This plate tops the drying unit of a cleaning robot and carries everything that guides it. Origin: the suction port's centre; x sideways, y to the rear.

- Below: a crescent bar, its rear face through y 22 (radius 840) and its front face through y −22 (radius 2,170). Blades and clamping strips add 6 mm outside each face and must be covered. The blades end at x ±335.
- Screws into the bar: M6 at (±125, −6) and (±215, −19).
- Hand-knob studs, M8, pass through at (±70, −2).
- Suction tube, 32 mm outside and 29 inside, stands on the port.
- Posts of 11.8 mm for the wall rollers: (±320, −56).
- Support castors on M8 stems, adjustable in height: (±244, 38). Each bears up to 100 N over a bump, on a wheel that trails 12 mm behind the stem.
- Wet, with detergent; 400 a year.

Tube and roller posts are best welded on, and the whole is always wet, so the plate is 304. It is laser-cut flat, 4 mm thick, and coated after welding.

Its outline is the crescent grown by 6 mm at front and rear and carried out to x ±335, so it roofs the blades and their strips over their full length. At the tips the crescent is too narrow for a post, so a rounded pad 26 mm wide surrounds each 12 mm post hole.

Two arms of the same width reach back to the castors. The stem stands 52 mm behind the bar's face and the wheel trails 12 mm further, so 100 N give 6.4 N m. On 26 × 4² / 6 = 69 mm³ that is 92 MPa, against about 210 for 304.

The stem holes are tapped M8, so that turning a stem sets the height; a lock nut then holds it, as 4 mm give only three turns. The port is 29 mm, the tube's bore, and leaves no step under the tube.

The part in build123d (millimetres):

```python
"""Bar plate. The suction port's centre is at x 0, y 414 here, and the plate's underside at z 68."""

from build123d import *

SWING_T = 5
BLADE_HALF = 335
BLADE_H = 68
BLADE_T = 4
STRAP_T = 2
CARRIER_HALF = 295
REAR_ARC, FRONT_ARC = (436, 840), (392, 2170)  # y at the middle and radius of the carrier's two faces; the blades meet at their tips
BAR_T = 4
PORT_Y = 414
PORT_D = 32
KNOB_X = 70
BAR_TOP = BLADE_H + BAR_T
WALL_ROLLER = (320, 358)
SUPPORT = (244, 452)
Z = Vector(0, 0, 1)
SIDES = (1, -1)
HUNG = (Align.CENTER, Align.CENTER, Align.MAX)
CLEAR = {3: 3.4, 4: 4.5, 5: 5.5, 6: 6.6, 8: 9}


def sided(v, side):
    v = Vector(v)
    return Vector(side * v.X, v.Y, v.Z)


def at(point, axis=Z, x_dir=None):
    """A place whose z points along the axis: toward a screw's head, out of a face."""
    return Plane(point, x_dir=x_dir, z_dir=axis).location


def pair(point, axis=Z):
    return [at(sided(point, s), sided(axis, s)) for s in SIDES]


def bore(places, d, depth, above=0):
    """Plain holes in the piece that is being built, down from each place."""
    with Locations(*(p * Pos(0, 0, above) for p in places)):
        Cylinder(d / 2, depth + above, align=HUNG, mode=Mode.SUBTRACT)


BAR_SCREWS = pair((125, 408, BAR_TOP)) + pair((215, 395, BAR_TOP))
BAR_KNOBS = pair((KNOB_X, 412, BAR_TOP + SWING_T))
WALL_ROLLER_AT, SUPPORT_AT = ([Pos(s * x, y, BAR_TOP) for s in SIDES] for x, y in (WALL_ROLLER, SUPPORT))


def crescent(z, grow=0, half=CARRIER_HALF):
    """The plan of the squeegee's carrier."""
    with BuildSketch(Plane.XY.offset(z)) as plan:
        Rectangle(2 * half, 1000)
        for (middle, r), way, mode in ((REAR_ARC, 1, Mode.INTERSECT), (FRONT_ARC, -1, Mode.SUBTRACT)):
            with Locations((0, middle - r)):
                Circle(r + way * grow, mode=mode)
    return plan.sketch


with BuildPart() as plate:
    with BuildSketch(Plane.XY.offset(BLADE_H)):
        add(crescent(0, BLADE_T + STRAP_T, BLADE_HALF))
        for side in SIDES:
            for (x, y), heel in ((WALL_ROLLER, 366), (SUPPORT, 390)):
                with Locations((side * x, (y + heel) / 2)):
                    SlotCenterToCenter(abs(y - heel), 26, rotation=90)
    extrude(amount=BAR_T)
    for places, d in (([Pos(0, PORT_Y, BAR_TOP)], PORT_D - 3), (BAR_SCREWS, CLEAR[6]), (BAR_KNOBS, CLEAR[8]), (WALL_ROLLER_AT, 12), (SUPPORT_AT, 8)):
        bore(places, d, 12)

result = plate.part
```
